- Cylinder tube of a gas-loaded hydraulic unit that pulls on a robot's shoulder.
- Datum: the floor of the seat in the foot, a 75.1 mm bore 5 mm deep.
- The head's seat is a 75 mm bore, 12 mm deep, with a 1 mm chamfer at its mouth and its floor at 317 mm. Four tie rods draw foot and head together on the tube.
- A 63 mm piston with a rubber-lipped seal runs between 4 and 290 mm, many times a minute.
- Oil at up to 250 bar fills the space from piston to head and must not leak at the head. The foot side is vented.
- Two gas flasks stand alongside; their walls come within 40 mm of the tube's axis.
- 1,500 a year, indoors among weld spatter.

The flasks limit the outside to 80 mm. I take 76 mm, which leaves 2 mm to each, and a 63 mm honed bore for the piston seal. The start is drawn S355 tube, so only the ends are turned.

Both ends become 74.94 mm spigots that centre in the seats. The tube is 317 mm long and bears on its end faces. The steps beside the spigots stay 1 mm clear of foot and head, so the tie rods' force goes through the ends alone.

The head end carries a groove 2 mm deep and 4.8 mm wide, for a 2.5 mm O-ring and a 1.4 mm back-up ring. At 250 bar a bare O-ring could creep into the gap. The groove is also the weakest place: with 71 mm outside, the hoop stress at the bore is 25 × (35.5² + 31.5²) / (35.5² − 31.5²) = 210 MPa, even without support from the head. In the full wall it is 135 MPa. The chamfer at the mouth of the head's seat leads the O-ring in.

The piston goes in from the head end. A 1 mm chamfer at 45° would open the bore there to 65 mm, only 0.1 mm a side more than the seal's free 64.8 mm, and is steep enough to cut the lips. So this end of the bore has a lead-in of 20° over 4 mm, which opens it to 65.9 mm, over 0.5 mm a side more than the lips, and ends just short of the groove. Its inner edge, over which the lips slide into the bore, is rounded to 1 mm. The end face round it is still 3.5 mm wide for the tie rods' force.

The model, in CadQuery:

```python
"""Balancer barrel. The datum, the floor of the foot's seat, lies at z = 95; the head is toward +z."""

import math
import cadquery as cq

PLAY = 0.06  # a spigot is so much smaller than its seat
CORD_DEPTH = 2
CORD_WIDTH = 3.4
BACK_UP = 1.4

BARREL_D = 75
BARREL_BORE = 63
BARREL_FROM = 95
BARREL_TO = 412
BARREL_TUBE = 76
BLOCK_FROM = 400
LEAD_IN, LEAD_ANGLE, LEAD_EDGE = 4, 20, 1  # the piston seal's way into the bore: length, degrees, radius of the inner edge

edge = 1  # chamfer of the ends
spigot, tube, bore = (BARREL_D - PLAY) / 2, BARREL_TUBE / 2, BARREL_BORE / 2

# The lead-in at the head end takes the place of the bore's chamfer there
start, slope = BARREL_TO - LEAD_IN, math.tan(math.radians(LEAD_ANGLE))

barrel = (
    cq.Workplane("XZ")
    .polyline([
        (spigot - edge, BARREL_FROM),
        (spigot, BARREL_FROM + edge),
        (spigot, BARREL_FROM + 6),
        (tube, BARREL_FROM + 6),
        (tube, BLOCK_FROM - 1),
        (spigot, BLOCK_FROM - 1),
        (spigot, BARREL_TO - edge),
        (spigot - edge, BARREL_TO),
        (bore + LEAD_IN * slope, BARREL_TO),
        (bore, start),
        (bore, BARREL_FROM + edge),
        (bore + edge, BARREL_FROM),
    ])
    .close()
    .revolve(360, (0, 0), (0, 1))
    .edges().filter(lambda e: abs(e.Center().z - start) < 0.1)
    .fillet(LEAD_EDGE)
)

# here for the O-ring and its back-up ring
groove = (
    cq.Workplane("XY", origin=(0, 0, BARREL_TO - 9))
    .circle(BARREL_D / 2)
    .circle(BARREL_D / 2 - CORD_DEPTH)
    .extrude(CORD_WIDTH + BACK_UP)
)

result = barrel.cut(groove)
```
